This is the lower half of a sliding fibre panel's housing, in which the drawer runs. We need 4,000 a year for indoor racks.

Datum: x from the centre, y back from the faceplate's front, z up from the housing's underside.

- Cover: its sides lie against ours at x ±210 and are spot welded to them before the powder.
- Plastic runners: undersides at z 1, tops at z 12.5, outer faces at x ±208.6, 2 outside the drawer's sides, lower corners R1.2. With the drawer open they end at y 105, the last 6 mm sloping down. They then lift with 15 N a side and must be held.
- Faceplate: its back must stop at y 1.5 when shut. Its flanges reach y 10 at the top and bottom.
- Latch bolts: noses 15 high, centred at z 21.8, fill y 5.5 to 9.5 and reach x ±210.5. Each pulls forward with 25 N.
- Rack ears: M4 fixings at y 25 and 75, z 21.8, pointing outward.

The base has to be floor, guide, end stop and latch keeper. One folded channel of 1.0 mm DC01 does all four. It is turret-punched, because the turret also presses the two hold-down bridges, then folded, fitted with its studs, spot welded into the cover and powder coated together with it. Powder any earlier would keep the welds from taking.

The floor starts at y 10.5, behind the faceplate's flange. Only the sides reach forward to y 1.5, where their edges stop the faceplate. Each has a 5 x 17 mm window for the bolt, which leaves a 3.2 mm bar in front. As a simple beam the bar sees 25 x 17 / 4 / 1.7 = 62 MPa.

Each bridge is 18 mm long and stands 1.8 mm inward at y 90. Its lower edge is at z 13, 0.5 mm above the runner. It ends at y 99, just where the open runner's slope begins, so full height lies under all of it.

Holes of 4.0 mm take self-clinching studs for the ears.

CAD program (FreeCAD, mm):

```python
"""Base."""

import math

import FreeCAD as App
import Part
from FreeCAD import Vector

HEIGHT = 43.6
MID = HEIGHT / 2
FRONT_T = 1.5  # faceplate
T = 1.0  # sheet of the base and the cover
STUD_D = 4.0
COVER_X = 211
MOUTH = 10.5
BASE_X, BASE_END, SIDE_H = COVER_X - T, 210, 36
KEEPER_Z, KEEPER_Y, KEEPER_W, KEEPER_H = 4.5, 4.7, 5, 17  # window for the latch bolt
GUIDE_Y, GUIDE_L, GUIDE_W, GUIDE_H = 90, 18, 5, 1.8  # a bridge in each side holds the runner down
RUNNER_H = 11.5
GUIDE_PLAY = 0.5
GUIDE_Z = T + RUNNER_H + GUIDE_PLAY + GUIDE_W / 2
EAR_STUD_YS = (25, 75)


def bridge(length, width, height):
    """The form of a strap that is sheared along both sides and pushed up."""
    z = -width / 2
    outline = Part.makePolygon(
        [
            Vector(0, -length / 2, z),
            Vector(height, height - length / 2, z),
            Vector(height, length / 2 - height, z),
            Vector(0, length / 2, z),
            Vector(0, -length / 2, z),
        ]
    )
    return Part.Face(outline).extrude(Vector(0, 0, width))


def emboss(sheet, form):
    """The sheet takes the form on top, and its hollow one thickness lower."""
    return sheet.fuse(form).cut(form.translated(Vector(-T, 0, 0)))


# Left half of the folded sheet
bend = Vector(2 * T - BASE_X, MOUTH, 2 * T)
diagonal = Vector(-math.sqrt(0.5), 0, -math.sqrt(0.5))
p1 = Vector(0, MOUTH, 0)
p2 = Vector(2 * T - BASE_X, MOUTH, 0)
p3 = Vector(-BASE_X, MOUTH, 2 * T)
p4 = Vector(-BASE_X, MOUTH, SIDE_H)
p5 = Vector(T - BASE_X, MOUTH, SIDE_H)
p6 = Vector(T - BASE_X, MOUTH, 2 * T)
p7 = Vector(2 * T - BASE_X, MOUTH, T)
p8 = Vector(0, MOUTH, T)
profile = Part.Wire(
    [
        Part.LineSegment(p1, p2).toShape(),
        Part.Arc(p2, bend + diagonal * (2 * T), p3).toShape(),
        Part.LineSegment(p3, p4).toShape(),
        Part.LineSegment(p4, p5).toShape(),
        Part.LineSegment(p5, p6).toShape(),
        Part.Arc(p6, bend + diagonal * T, p7).toShape(),
        Part.LineSegment(p7, p8).toShape(),
        Part.LineSegment(p8, p1).toShape(),
    ]
)
base = Part.Face(profile).extrude(Vector(0, BASE_END - MOUTH, 0))

# The side reaches forward to the faceplate as the latch's keeper
keeper = Part.makeBox(
    T, MOUTH - FRONT_T, SIDE_H - KEEPER_Z, Vector(-BASE_X, FRONT_T, KEEPER_Z)
)
window = Part.makeBox(
    3 * T, KEEPER_W, KEEPER_H, Vector(-BASE_X - T, KEEPER_Y, MID - KEEPER_H / 2)
)
base = base.fuse(keeper.cut(window))

# The runner slides in the corner, under the square edge of a bridge
guide = bridge(GUIDE_L, GUIDE_W, GUIDE_H).translated(Vector(T - BASE_X, GUIDE_Y, GUIDE_Z))
base = emboss(base, guide)

stud_holes = [
    Part.makeCylinder(STUD_D / 2, 3 * T, Vector(-BASE_X - T, y, MID), Vector(1, 0, 0))
    for y in EAR_STUD_YS
]
base = base.cut(stud_holes)

result = base.fuse(base.mirror(Vector(0, 0, 0), Vector(1, 0, 0))).removeSplitter()
Part.show(result)
```
